Two screws hold the rear of a battery tray on a drone's plastic tank. The tray has slots there, 5.6 mm wide and 8 mm long fore and aft, because the tanks' sizes scatter. Design what goes under each M4 screw head; 800 a year.

It should also offer places to tie a 4.2 mm lead that crosses the tank's tail about 50 mm below the tray.

Datum: the screw's axis at the tray's top face. The tail wall begins 16 mm behind it and falls away at 14 degrees from upright. The battery slides over the screws with its underside 6 mm above the tray, and the screw's head is 2.2 mm high. A foam pad ends 19 mm ahead of the screw, and an upright lip of the tray ends 12 mm to the inner side. In a 3 g landing each screw holds about 30 N. It gets wet with spray.

One folded strip can be both washer and tie rail. It is cut by laser from 1.52 mm 5052-H32, a sheet that folds without cracking and stands the spray.

The flat end has a 4.5 mm hole and is 16 mm wide, so it covers the 5.6 mm slot with at least 4 mm to spare on each side wherever the screw ends up. It ends 11 mm short of the foam pad and leaves 4 mm to the lip. Strip and screw head stand 3.7 mm high together, so the battery passes over them.

The fold comes 18 mm behind the screw, with a 2 mm inner radius, and the strip then runs 68 mm down at 14 degrees, just clear of the tail wall. Three slots of 13 x 6 mm lie along it. The 5 mm webs between them take a cable tie, the lower one close to where the lead crosses.

The model, in FreeCAD:

```python
"""Tail strip."""

import math
import FreeCAD as App
import Part
from FreeCAD import Vector

CLEAR = {2.5: 2.9, 3: 3.4, 4: 4.5, 5: 5.5, 6: 6.6}  # clearance holes by screw
TRAY_HOLES = [(x, y) for x in (-32, 32) for y in (-70, 130)]
STRIP_T = 1.52
SHEET_R = 2
STRIP_W, STRIP_L, STRIP_Y, STRIP_LEAN = 16, 68, 148, 14  # the slotted strips down the tank's tail
STRIP_SLOTS, STRIP_SLOT = (20, 38, 56), (13, 6)  # down the strip from its corner


def sin(degrees):
    return math.sin(math.radians(degrees))


def cos(degrees):
    return math.cos(math.radians(degrees))


def tan(degrees):
    return math.tan(math.radians(degrees))


def strip_line():
    """A tail strip's underside, (y, z) about its screw."""
    corner = STRIP_Y - TRAY_HOLES[1][1]
    return [(-8, 0), (corner, 0), (corner + STRIP_L * sin(STRIP_LEAN), -STRIP_L * cos(STRIP_LEAN))]


def bent(points, thick, radius):
    """The section of a strip that leans down from its corner; its metal lies to the left of the line."""
    x = -STRIP_W / 2
    start, corner, end = [Vector(x, y, z) for y, z in points]
    centre = corner - Vector(0, radius * tan((90 - STRIP_LEAN) / 2), radius)

    def on_bend(r, angle):
        return centre + Vector(0, r * cos(angle), r * sin(angle))

    middle = (90 + STRIP_LEAN) / 2
    outer = radius + thick
    far_start = start + Vector(0, 0, thick)
    far_end = end + Vector(0, thick * cos(STRIP_LEAN), thick * sin(STRIP_LEAN))
    edges = [
        Part.LineSegment(start, on_bend(radius, 90)),
        Part.Arc(on_bend(radius, 90), on_bend(radius, middle), on_bend(radius, STRIP_LEAN)),
        Part.LineSegment(on_bend(radius, STRIP_LEAN), end),
        Part.LineSegment(end, far_end),
        Part.LineSegment(far_end, on_bend(outer, STRIP_LEAN)),
        Part.Arc(on_bend(outer, STRIP_LEAN), on_bend(outer, middle), on_bend(outer, 90)),
        Part.LineSegment(on_bend(outer, 90), far_start),
        Part.LineSegment(far_start, start),
    ]
    return Part.Face(Part.Wire([edge.toShape() for edge in edges]))


def slot(along, y):
    """A slot through an upright strip, this far down from its corner."""
    length, width = STRIP_SLOT
    r = width / 2
    top, bottom = -along + length / 2, -along - length / 2
    a, b = Vector(-r, y, top - r), Vector(r, y, top - r)
    c, d = Vector(r, y, bottom + r), Vector(-r, y, bottom + r)
    edges = [
        Part.Arc(a, Vector(0, y, top), b),
        Part.LineSegment(b, c),
        Part.Arc(c, Vector(0, y, bottom), d),
        Part.LineSegment(d, a),
    ]
    return Part.Face(Part.Wire([edge.toShape() for edge in edges])).extrude(Vector(0, STRIP_T, 0))


line = strip_line()
strip = bent(line, STRIP_T, SHEET_R).extrude(Vector(STRIP_W, 0, 0))
strip = strip.cut(Part.makeCylinder(CLEAR[4] / 2, STRIP_T))
for along in STRIP_SLOTS:
    hole = slot(along, line[1][0])
    hole.rotate(Vector(0, *line[1]), Vector(1, 0, 0), STRIP_LEAN)
    strip = strip.cut(hole)

result = strip
Part.show(result)
```
